A wheelchair's headrest hangs on two parallel flat links, so that it can be set by hand with a hex key. This part joins the links to the plate behind the head pad, and forms the joint about which the headrest nods.

Datum: the nod axis.

- Links: 4 mm thick, 42 mm wide, inner faces 44 mm apart, rounded to 21 mm about the axis. They run down and back from it.
- Left joint: an M8 × 16 screw clamps the link through a 2 mm spring washer, tightened to 20 N m.
- Right joint: a shoulder screw with an M6 thread.
- Stop: a 4 × 50 mm spring pin, parallel to the axis and 14 mm ahead of it, runs in a slot in the links. The slot allows 32° of nod, which brings the pad plate's lower end toward the links, from 33° to 1° short of parallel.
- Pad plate: 4 mm steel, wider than the links, with two M5 threads 30 mm apart, one above the other. It must clear the links at every angle.
- The left joint is reset often during fitting.

One per chair, 1,000 a year.

Everything here is holes in square faces, so the part is a sawn length of bar, drilled in a jig. 6061-T6 holds a thread well that is tightened once, and is anodised.

The width is the links' 44 mm. The front face lies 22 mm ahead of the axis, because the links are rounded to 21 mm; the pad plate then clears them by 1 mm, as long as the stop halts the nod before the plate lies parallel to them. It does, with 1° to spare; further round, the plate's lower end would strike the links. The rear face is 8 mm behind the axis, which leaves about 3 mm of metal behind the hole for the M8 thread's insert. The height is 50 mm.

At 20 N m, the M8 screw pulls with about 12 kN. A thread cut straight into the aluminium would strip at about 35 kN when new, but this joint is reset often, and repeated tightening to 20 N m would wear such a thread until it strips. So the screw turns in a stainless wire thread insert, M8 × 12, wound in after anodising.

The insert's hole is tapped 9.6 mm wide and 14 mm deep, which lets the insert sit half a pitch below the face, so that the link bears on the block. The screw reaches 10 mm in and fills about 9.4 mm of the insert, 1.2 diameters; over that length, the wider thread in the aluminium would strip at about 40 kN. The M6 thread opposite is cut straight into the bar, also 14 mm deep, and the two bores do not meet.

Two 5.5 mm holes run from back to front, 15 mm above and below the axis, and miss both threads by over 7 mm. Long screws through them pull the pad plate on from behind. The stop pin presses into a 4 mm cross hole and stands out 3 mm at each side.

CAD program (build123d, mm):

```python
"""Headrest block."""

import math
from functools import cache
from build123d import *

PITCH = {3: 0.5, 4: 0.7, 5: 0.8, 6: 1, 8: 1.25, 10: 1.5}
CLEAR = {3: 3.4, 4: 4.5, 5: 5.5, 6: 6.6, 8: 9, 10: 11}
STOP_PIN = 4
POST = (44, 16)
HEAD_BLOCK = (-22, 8, 50)
HEAD_STOP_R = 14
HEAD_THREADS = {1: (8, 14), -1: (6, 14)}
INSERT_HOLE = {8: (9.6, 8.4)}  # for a wire thread insert: the tapped hole, and its drill
THROUGH = 1000
FRONT = Plane(origin=(0, 0, 0), x_dir=(1, 0, 0), z_dir=(0, -1, 0))  # x, z; looks forward


def cornered(corners):
    """A polygon through corners (x, y) or (x, y, radius)."""
    stops = []
    for k, corner in enumerate(corners):
        here, before, after = (Vector(*p[:2]) for p in (corner, corners[k - 1], corners[(k + 1) % len(corners)]))
        if len(corner) == 2 or not corner[2]:
            stops.append([here])
            continue
        u, v = (before - here).normalized(), (after - here).normalized()
        half, r = math.acos(u.dot(v)) / 2, corner[2]
        stops.append([here + u * r / math.tan(half), here + (u + v).normalized() * (r / math.sin(half) - r), here + v * r / math.tan(half)])
    edges = []
    for stop, following in zip(stops, stops[1:] + stops[:1]):
        if len(stop) == 3:
            edges.append(Edge.make_three_point_arc(*stop))
        if (stop[-1] - following[0]).length > 1e-6:
            edges.append(Edge.make_line(stop[-1], following[0]))
    face = Face(Wire(edges))
    return face if face.normal_at().Z > 0 else -face


def oblong(x0, x1, y0, y1, r=0):
    return cornered([(x0, y0, r), (x1, y0, r), (x1, y1, r), (x0, y1, r)])


def holes(d, spots, plane=Plane.XY, depth=THROUGH):
    with Locations([plane.location * Pos(*spot) for spot in spots]):
        Hole(d / 2, depth)


def tapped(m, depth, spots, plane):
    """Blind threads, drilled three pitches deeper."""
    holes(m, spots, plane, depth)
    holes(round(m - PITCH[m], 1), spots, plane, depth + 3 * PITCH[m])


def tapped_for_insert(m, depth, spots, plane):
    """The same, for a wire thread insert."""
    d, drill = INSERT_HOLE[m]
    holes(d, spots, plane, depth)
    holes(drill, spots, plane, depth + 3 * PITCH[m])


ORIGIN = (0, 0)
HEAD_SCREWS = [(0, -15), (0, 15)]


@cache
def make_headrest_block():
    front, rear, h = HEAD_BLOCK
    with BuildPart() as block:
        extrude(oblong(-POST[0] / 2, POST[0] / 2, front, rear), h / 2, both=True)
        holes(CLEAR[5], HEAD_SCREWS, FRONT)
        holes(STOP_PIN, [(-HEAD_STOP_R, 0)], Plane.YZ)
        tapped_for_insert(*HEAD_THREADS[1], [ORIGIN], Plane.YZ.offset(POST[0] / 2))  # M8 x 12; this joint is reset often
        tapped(*HEAD_THREADS[-1], [ORIGIN], Plane.YZ.offset(-POST[0] / 2))
    return block.part


result = make_headrest_block()
```
